Design the front end of a sealed servo motor, which bolts it to a machine and carries the shaft's locating bearing. Distances run backward from the mounting face. The machine has a 60 mm bore for a j6 pilot 2.5 mm high, and four M5 screws on a 75 mm circle, on the diagonals. The motor body, 70 mm square and cut away at the corners for the M5 heads, starts at 9 mm, with a 62 mm bore sealed by a 1.5 mm O-ring, and M3 threads at (±18, ±30.5). The bearing, 32 mm across, lies from 7.5 to 16.5 mm between a 26 x 31.8 x 0.3 mm shim and a 32 mm bore circlip. In front of it are a 15 x 25 x 5 mm lip seal and a shaft circlip that sweeps 21.4 mm. A pulley may sit against the shaft's shoulder at 0. The bearing brings 273 N sideways and 50 N forward; the winding's insulator starts 20.8 mm back, between 16.8 and 19.5 mm from the axis. Yearly need: 6,000.

At 6,000 a year a die casting in A380 pays, and turning then brings the pilot, spigot, bearing seat and seal seat to size. All of them are in one piece, so the shaft runs true to the pilot.

The pilot is a ring, 52 mm inside, recessed to 1 mm behind the mounting face, so that a pulley's hub runs clear. Between seal and bearing the web has a 23 mm bore for the shaft circlip. It is only 0.9 mm thick out to 25 mm diameter, but the shim starts at 26 mm, so the bearing's thrust goes into the solid metal outside it.

The hub ends at 19.2 mm, 1.6 mm short of the winding's insulator. Six pockets between ribs keep the walls even for casting. The 4.8 mm spigot carries the O-ring in a groove 1.15 mm below the bore, which squeezes it by 23%. The M3 heads lie in counterbores 3.5 mm deep, below the mounting face.

The part in CadQuery (millimetres):

```python
"""Front flange."""

import math
import cadquery as cq

SQUARE, CORNER_R = 70, 6
FLANGE_T = 9
STOCK = 0.5
FLANGE_DRAFT = 1
LEAD_IN, SEAM = 0.5, 0.3
PILOT_D, PILOT_H = 60, 2.5
RECESS_D, RECESS_AT = 52, 1  # the pilot is a ring: a hub on the shaft's shoulder runs clear of flange and seal
MOUNT_PCD, MOUNT_D = 75, 5.8
STATOR_BORE = 62
SPIGOT_L, SPIGOT_PLAY = 4.8, 0.03
GLAND_W = 2
GLAND_DEPTH = 1.15
GLAND_FROM = 1.4
FLANGE_SCREW = (18, 30.5)  # mirrored about both axes
FRAME_CLAMP = 5.5
M3_CLEAR = 3.4
M3_COUNTERBORE = 6
FRONT_BEARING, FRONT_BEARING_AT = (15, 32, 9, 20.4), 7.5  # 6002, locating
SEAL, SEAL_SPARE = (15, 25, 5), 0.3  # its seat is deeper than the seal, as DIN 3760 asks
BORE_GROOVE, BORE_CLIP_T = (33.7, 1.3), 1.2  # DIN 472 for 32
SHIM, END_FLOAT = (26, 31.8, 0.3), 0.03  # the shim is picked to leave the outer ring 0.05 of float at most
RING_AT = FRONT_BEARING_AT + FRONT_BEARING[2]
HUB_R, HUB_END, POCKET_R, POCKET_FLOOR, WEB_BORE = 19.3, 19.2, 28.3, 4.5, 23
CORNER_CORE = (30.5, 18.6)


def polar(r, angle):
    return r * math.cos(math.radians(angle)), r * math.sin(math.radians(angle))


def pinwheel(x, y):
    return [(x, y), (-y, x), (-x, -y), (y, -x)]


def mirrored(x, y):
    return [(x, y), (-x, y), (-x, -y), (x, -y)]


MOUNT_HOLES = pinwheel(*polar(MOUNT_PCD / 2, 45))


def turned(points):
    """A closed half section (radius, z) revolved about Z."""
    return cq.Workplane("XZ").polyline(points).close().revolve(360, (0, 0, 0), (0, 1, 0))


def band(bore, outside, start, end):
    """A plain ring."""
    return turned([(bore / 2, start), (outside / 2, start), (outside / 2, end), (bore / 2, end)])


def circles(part, *places):
    """The round edges about Z nearest to each (radius, z)."""
    rings = [e for e in part.edges("%CIRCLE").vals() if math.hypot(e.arcCenter().x, e.arcCenter().y) < 0.01]
    return part.newObject([min(rings, key=lambda e: math.hypot(e.radius() - r, e.arcCenter().z - z)) for r, z in places])


def level(z):
    """Selects what lies flat at a height."""
    return cq.selectors.BoxSelector((-SQUARE, -SQUARE, z - 0.1), (SQUARE, SQUARE, z + 0.1), boundingbox=True)


SPIGOT_R = (STATOR_BORE - SPIGOT_PLAY) / 2
SEAL_FLOOR, BEARING_FLOOR = RECESS_AT + SEAL[2] + SEAL_SPARE, FRONT_BEARING_AT - SHIM[2]
CLIP_GROOVE_AT = RING_AT + BORE_CLIP_T + END_FLOAT - BORE_GROOVE[1]
FLANGE_PILOT = [(PILOT_D / 2 - SEAM, -PILOT_H), (PILOT_D / 2, SEAM - PILOT_H), (PILOT_D / 2, 0)]
FLANGE_RECESS = [(RECESS_D / 2 + SEAM, -PILOT_H), (RECESS_D / 2, SEAM - PILOT_H), (RECESS_D / 2, RECESS_AT)]
FLANGE_SEAL_SEAT = [(SEAL[1] / 2 + SEAM, RECESS_AT), (SEAL[1] / 2, RECESS_AT + 2 * SEAM), (SEAL[1] / 2, SEAL_FLOOR), (WEB_BORE / 2, SEAL_FLOOR)]
FLANGE_SPIGOT = [(SPIGOT_R - LEAD_IN, FLANGE_T + SPIGOT_L), (SPIGOT_R, FLANGE_T + SPIGOT_L - LEAD_IN), (SPIGOT_R, FLANGE_T)]
FLANGE_BEARING_SEAT = [
    (FRONT_BEARING[1] / 2 + LEAD_IN, HUB_END), (FRONT_BEARING[1] / 2, HUB_END - LEAD_IN),
    (FRONT_BEARING[1] / 2, BEARING_FLOOR), (WEB_BORE / 2, BEARING_FLOOR)]


def flange_casting():
    """The front flange as it leaves the die, which parts at the back of the square."""
    front, parting, rim, hub = -PILOT_H - STOCK, FLANGE_T + STOCK, FLANGE_T + SPIGOT_L + STOCK, HUB_END + STOCK
    seal, web, seat = SEAL[1] / 2 - STOCK, WEB_BORE / 2 - STOCK, FRONT_BEARING[1] / 2 - STOCK
    pilot, recess, spigot = PILOT_D / 2 + STOCK, RECESS_D / 2 - STOCK, STATOR_BORE / 2 + STOCK
    square = cq.Sketch().rect(SQUARE, SQUARE).vertices().fillet(CORNER_R)
    flange = (
        cq.Workplane("XY", origin=(0, 0, parting))
        .placeSketch(square)
        .extrude(-parting - STOCK, taper=FLANGE_DRAFT)
        .union(turned([(0, front), (pilot, front), (pilot + 0.15, 0), (spigot + 0.2, FLANGE_T), (spigot, rim), (POCKET_R + 0.3, rim),
                       (POCKET_R + 0.1, parting), (HUB_R + 0.4, parting), (HUB_R, hub), (0, hub)]))
    )
    # six pockets between ribs keep the walls even
    pockets = (
        cq.Sketch()
        .circle(POCKET_R - 0.1)
        .circle(HUB_R + 0.8, mode="s")
        .parray(POCKET_R, 0, 360, 6)
        .rect(20, 2.5, mode="s")
        .reset()
        .vertices()
        .fillet(2)
    )
    flange = flange.cut(
        cq.Workplane("XY", origin=(0, 0, parting)).placeSketch(pockets).extrude(POCKET_FLOOR - parting, taper=3)
    )
    flange = flange.edges(level(POCKET_FLOOR)).fillet(1)
    flange = flange.cut(
        turned([(0, front), (recess + 0.15, front), (recess - 0.2, RECESS_AT - STOCK), (seal + 0.2, RECESS_AT - STOCK), (seal - 0.2, SEAL_FLOOR - STOCK),
                (web - 0.4, SEAL_FLOOR - STOCK), (web - 0.2, BEARING_FLOOR + STOCK), (seat - 0.3, BEARING_FLOOR + STOCK), (seat + 0.25, hub), (0, hub)])
    )
    flange = circles(
        flange, (pilot, -STOCK), (recess, RECESS_AT - STOCK), (spigot, parting), (seat, BEARING_FLOOR), (seal, SEAL_FLOOR)
    ).fillet(0.8)
    flange = flange.cut(
        cq.Workplane("XY", origin=(0, 0, parting))
        .pushPoints(MOUNT_HOLES)
        .circle(MOUNT_D / 2 - 0.25)
        .extrude(-parting - 2 * STOCK, taper=2.5)
    )
    # the corners are cored from the front at the counterbores, and from the back under the housing
    flange = flange.cut(
        cq.Workplane("XY", origin=(0, 0, -STOCK))
        .pushPoints(mirrored(*FLANGE_SCREW))
        .circle(M3_COUNTERBORE / 2 - 0.3)
        .extrude(FLANGE_T - FRAME_CLAMP + 0.2, taper=5)
    )
    for places, d, depth in ((mirrored(*FLANGE_SCREW), M3_CLEAR - 0.4, FRAME_CLAMP - 1), (mirrored(*CORNER_CORE), 5, FLANGE_T - 2)):
        flange = flange.cut(
            cq.Workplane("XY", origin=(0, 0, parting)).pushPoints(places).circle(d / 2).extrude(-depth, taper=3.5)
        )
    return flange


rim, gland = FLANGE_T + SPIGOT_L, FLANGE_T + GLAND_FROM
flange = (
    flange_casting()
    .intersect(turned([*FLANGE_SEAL_SEAT[::-1], *FLANGE_RECESS[::-1], *FLANGE_PILOT, (SQUARE, 0), (SQUARE, FLANGE_T), *FLANGE_SPIGOT[::-1],
                       (HUB_R + 3, rim), (HUB_R + 3, HUB_END), *FLANGE_BEARING_SEAT]))
    .cut(band(STATOR_BORE - 2 * GLAND_DEPTH, SQUARE, gland, gland + GLAND_W))
    .cut(band(0, BORE_GROOVE[0], CLIP_GROOVE_AT, CLIP_GROOVE_AT + BORE_GROOVE[1]))
)
flange = flange.newObject(flange.faces(level(0)).val().outerWire().Edges()).chamfer(SEAM)
flange = (
    flange.copyWorkplane(cq.Workplane("XY", origin=(0, 0, FLANGE_T)))
    .pushPoints(MOUNT_HOLES)
    .hole(MOUNT_D)
)
flange = (
    flange.copyWorkplane(cq.Workplane(cq.Plane((0, 0, 0), (1, 0, 0), (0, 0, -1))))
    .pushPoints(mirrored(*FLANGE_SCREW))
    .cboreHole(M3_CLEAR, M3_COUNTERBORE, FLANGE_T - FRAME_CLAMP)
)

result = flange
```
